A vacuum drying oven's glass door pane seals on the mouth of its chamber, 419 × 349 mm inside with R25 corners, through one gasket, 1,000 a year. The chamber's 3 mm wall stands 11.2 mm proud of a flat flange; with the door latched, the glass lies 18.7 mm ahead of that flange, pressed by springs with only 110 N in all, and vacuum then pushes it with about 16 kN and may move it up to 4 mm, but it must never touch metal. Measured from the wall's inner face, a cabinet opening leaves 14 mm outward and the shelves pass 13.5 mm inward; the gasket meets solvent vapour, alcohol and walls at up to 125 °C, and the user takes it off by hand to clean the chamber.

The seal has two jobs: to close under a light spring force, and then to carry 16 kN. I give each its own part of the section, in silicone of 60 Shore A for the heat, pressed in a mould as one closed ring. Some solvents swell silicone, so that needs a test.

A lip about 2 mm thick slopes outward to 20.9 mm above the flange. The latched glass bends it by 2.2 mm. The gap below it opens to the outside, so the air presses the lip against the glass as the chamber empties.

The solid body is 16 mm high and stands on a 9.2 mm wide band of the flange. It sees about 16,000 / (9.2 × 1,540) = 1.1 N/mm². I estimate 3 mm of glass travel, to be tested; even at 4 mm the glass stays 3.5 mm off the chamber's edge.

A 2.6 mm groove grips the 3 mm wall, so the gasket holds without glue and pulls off by hand.

The part in CadQuery (millimetres):

```python
"""Gasket."""

import cadquery as cq

FRAME_Y = 62
T = 1.2
ROOM_W = 419
ROOM_H = 349
ROOM_R = 25
WALL = 3
MOUTH_Y = 54
PAD_T = 2
FLANGE_Y = FRAME_Y + T + PAD_T
LIP = FLANGE_Y - MOUTH_Y
GASKET = [(WALL - 0.2, 0), (12, 0), (12, 16), (4.5, 16), (10.8, 19.5), (9.8, 20.9), (-0.5, 16), (-2, 14), (-2, 6),
          (0.2, 6), (0.2, LIP), (WALL - 0.2, LIP)]

mouth = (
    cq.Workplane("XY")
    .moveTo(ROOM_W / 2, 0)
    .vLineTo(ROOM_H / 2 - ROOM_R)
    .tangentArcPoint((-ROOM_R, ROOM_R))
    .hLineTo(-ROOM_W / 2 + ROOM_R)
    .tangentArcPoint((-ROOM_R, -ROOM_R))
    .vLineTo(-ROOM_H / 2 + ROOM_R)
    .tangentArcPoint((ROOM_R, -ROOM_R))
    .hLineTo(ROOM_W / 2 - ROOM_R)
    .tangentArcPoint((ROOM_R, ROOM_R))
    .close()
)

result = (
    cq.Workplane("XZ", origin=(ROOM_W / 2, 0, 0))
    .polyline(GASKET)
    .close()
    .sweep(mouth)
)
```
